A welding positioner's turntable sits at the end of a hollow welded boom, which swings about a level tilt axis. This part is one of the boom's two large side walls, 315 mm from the axis to its outer face.

Measure along the boom from the inner face of its joint flange, and across from the tilt axis. The flange spans 365 to 720 mm across. The table's drum, 330 mm wide, is bolted to a face 225 mm across, with its centre 1,304 mm along. Its motor reaches inside to 362 mm across and needs hand room behind it. The boom must stay within 950 mm of the tilt axis to clear the floor. At the joint it sees 13 kN m of bending, in any direction as it swings. One per machine, 100 a year.

The wall's outline is the boom's shape. At the joint it runs from 385 to 700 mm across, so 20 mm of flange stays free on each side for the weld. From there the front edge slopes out to the table's face at 225 mm, which it reaches 1,014 mm along, well before the drum begins. It ends at 1,531 mm, 62 mm past the drum. The far back corner is cut off, as nothing inside needs it and it would only add weight at the tip.

10 mm S235 is ample. If the two side walls alone took the 13 kN m over their 315 mm depth at the joint, they would see 39 MPa. The corner farthest from the axis swings at √(700² + 315²) = 768 mm. The plate is laser-cut, without holes, then welded in and painted with the boom.

The model, in OpenSCAD:

```openscad
// Boom side. The tilt axis is x = 0 and the flange's inner face y = -316; across runs toward -x and along toward -y. z = 0 is the wall's inner face.

$fn = 96;

RESIN_T = 2;

SHEET = 10;
BEAM_FRONT = -289;
BOOM_FLANGE_T = 25;
BOOM_SEAT = BEAM_FRONT - RESIN_T;
BOOM_ROOT = BOOM_SEAT - BOOM_FLANGE_T;
BOOM_FACE = -225;
BOOM_END = -1847;
BOOM_KNEE = -1330;
BOOM_BACK = -700;
BOOM = [
    [BOOM_BACK, BOOM_ROOT],
    [BOOM_BACK, -1590],
    [-410, BOOM_END],
    [BOOM_FACE, BOOM_END],
    [BOOM_FACE, BOOM_KNEE],
    [-385, BOOM_ROOT]
];

linear_extrude(SHEET)
    polygon(BOOM);
```
